- A robot's turret needs a part that works a zone switch in the cell as the turret swivels.
- Seat: a vertical milled flat on the turret's rear, 222 mm from the swivel axis, at least 73 mm wide and 65 mm high.
- Threads: two M8 holes, 13 mm deep, 15 mm above and below the seat's centre.
- Switch: its roller runs 260 mm from the swivel axis and must stay pressed over at least 8° of swivel.
- The roller's height may vary by 25 mm either way from the seat's centre.
- Nothing may stand proud of the face that the roller meets.
- Load: a light roller, passed at up to 180°/s. Indoor air with carton dust.
- Quantity: 300 a year.

The roller runs 38 mm outside the seat, so the block is 38 mm deep. Flat bar in S235, 60 × 40 mm, sawn to length and milled down to 38 mm, gives that shape with no tooling. Zinc plating keeps rust off. A bent bracket would use less steel, but it could be knocked out of place, and the switch would then report the wrong zone.

The block is 72 mm wide. Between the ramps at its sides it has 38 mm of flat face, which covers 2 × atan(19 / 260) = 8.4° of swivel. Its height of 60 mm takes in the roller's tolerance of 25 mm each way, with 5 mm to spare.

At 180°/s the light roller would hit square edges at 0.82 m/s. So a 30° ramp is milled at each side, 17 mm wide and 9.8 mm deep, which lifts the roller onto the flat face. The ramps' outer edges lie 253 mm from the swivel axis, so they catch a roller that reaches up to 7 mm inside its path when it is free.

Two M8 screws, one above the other, keep it from turning. Their heads sit in counterbores 14 mm deep, well below the face that the roller meets. These counterbores are 14.5 mm across: a roller that runs 15 mm above or below the centre, say 18 mm across and 7 mm wide, would drop 2.6 mm into an open one and could release the switch. So each is closed with a plastic plug 5 mm thick, pressed in flush once the screws are tight; there is 6 mm of room over the head. To take the block off, the plugs are drilled out and replaced. An M8×35 then passes 24 mm of steel and engages 11 mm of the 13 mm thread.

The model, in CadQuery:

```python
"""Swivel dog. It lies on its back: the seat's centre is the origin, Z points out to the roller, and Y is vertical on the turret."""

import cadquery as cq

CLEAR = {3: 3.4, 4: 4.5, 5: 5.5, 6: 6.6, 8: 9, 10: 11, 12: 13.5, 14: 15.5, 20: 22}
HEAD = {3: (5.5, 2.5), 4: (7, 3), 5: (8.5, 4), 6: (10, 5), 8: (13, 6), 10: (16, 8), 12: (18, 10), 14: (21, 12), 20: (30, 17)}  # ISO 4762: head, key
DOG_SCREWS = [(0, -15), (0, 15)]
DOG = (72, 60, 38)  # it works the cell's zone switch
DOG_RAMP = (17, 9.8)  # width and depth of the 30 degree ramp at each side, which lifts the roller onto the face

half, (run, fall) = DOG[0] / 2, DOG_RAMP
section = [(-half, 0), (half, 0), (half, DOG[2] - fall), (half - run, DOG[2]), (run - half, DOG[2]), (-half, DOG[2] - fall)]
dog = cq.Workplane("XZ").polyline(section).close().extrude(DOG[1] / 2, both=True)

result = (
    dog.copyWorkplane(cq.Workplane("XY", origin=(0, 0, DOG[2])))
    .pushPoints(DOG_SCREWS)
    .cboreHole(CLEAR[8], HEAD[8][0] + 1.5, 14)  # plastic plugs close the counterbores flush with the face
)
```
